Liquid containers stand inside a laboratory cabinet and are pulled out at the front, the supply when empty and the waste when full. They need a surface to stand on.

Lengths are from the cabinet's left side.
- Three steel cross rails, level on top, lie at 0 to 50, 590 to 640 and 1,180 to 1,230 mm.
- End panels leave the space from 7 to 1,223 mm free.
- Front and rear posts leave 740 mm between them.
- The front rail's top is level with the cross rails, and containers slide over it.
- Two carboys, 220 mm across and 11 kg full, stand at 355 mm (waste) and 675 mm (supply). A 10 kg waste bin stands at 1,042 mm.
- Spills happen.
- 150 a year.

Containers have to slide out, so there must be no raised edge at the front. A flat sheet laid on the cross rails does that, with only its own thickness as a step down to the front rail.

It is laser-cut from DC01, 1,190 x 736 mm. That laps 30 mm onto each outer rail, where it is welded. The whole gap between the posts is 740 mm, and a welded frame is easily 1 or 2 mm out, so a sheet of 740 mm might not go in. At 736 mm it has 2 mm free at the front and at the rear.

Thickness follows from the free span of 540 mm. Taken as a simple strip of full width, 2 mm sheet sags 3.5 mm under one full carboy at 30 MPa. At 1.5 mm it would sag 8 mm, and the carboy would lean.

Even 3.5 mm is too much, because the step at the front would be only 2 mm. And when the full waste carboy is pulled to the front edge, with about 0.7 kg for the tray under it, only about half the sheet's width carries it. With the sheet's own weight the edge of a 2 mm sheet would then sag about 8.5 mm, which is 6.5 mm below the front rail's top, and the tray would catch on the rail. So the sheet is 3 mm thick: its edge sags about 2.7 mm and stays 0.3 mm above the rail. The weld at the outer rail, which this sum leaves out, adds to that.

The price of a flat sheet is that it holds no spill: a leaking container runs off at the edges. So two loose plastic trays are bought with the cabinet, one for each carboy, 300 x 400 mm inside and 100 mm deep. The 300 mm side lies across the cabinet, and a tray may be 315 mm wide over its rim, because the carboys stand 320 mm apart. The carboy takes up 3.8 l of the tray's 12 l, which leaves 8.2 l. That is enough: of a leaking carboy's 10 l, about 3 l stay inside it, level with the 7 l in the tray. The tray slides out with the carboy.

CAD program (CadQuery, mm):

```python
"""Cabinet floor. The cabinet's left side is at x = -545 and its front at y = -430; z is the height above the ground."""

import cadquery as cq

CABINET_X, CABINET_Y, CABINET_Z = (-545, 685), (-430, 410), (105, 800)
POST = 50
FLOOR_T = 3  # the front edge of thinner sheet would sag below the front rail's top
FLOOR_GAP = 2  # to the posts' line, at the front and at the rear

INNER_X, INNER_Y = (CABINET_X[0] + POST, CABINET_X[1] - POST), (CABINET_Y[0] + POST, CABINET_Y[1] - POST)
LOW_RAIL_Z = (CABINET_Z[0], CABINET_Z[0] + POST)


def make_cabinet_floor():
    return (
        cq.Workplane("XY", origin=(INNER_X[0] - 30, INNER_Y[0] + FLOOR_GAP, LOW_RAIL_Z[1]))
        .box(INNER_X[1] - INNER_X[0] + 2 * 30, INNER_Y[1] - INNER_Y[0] - 2 * FLOOR_GAP, FLOOR_T, centered=False)
    )


result = make_cabinet_floor()
```
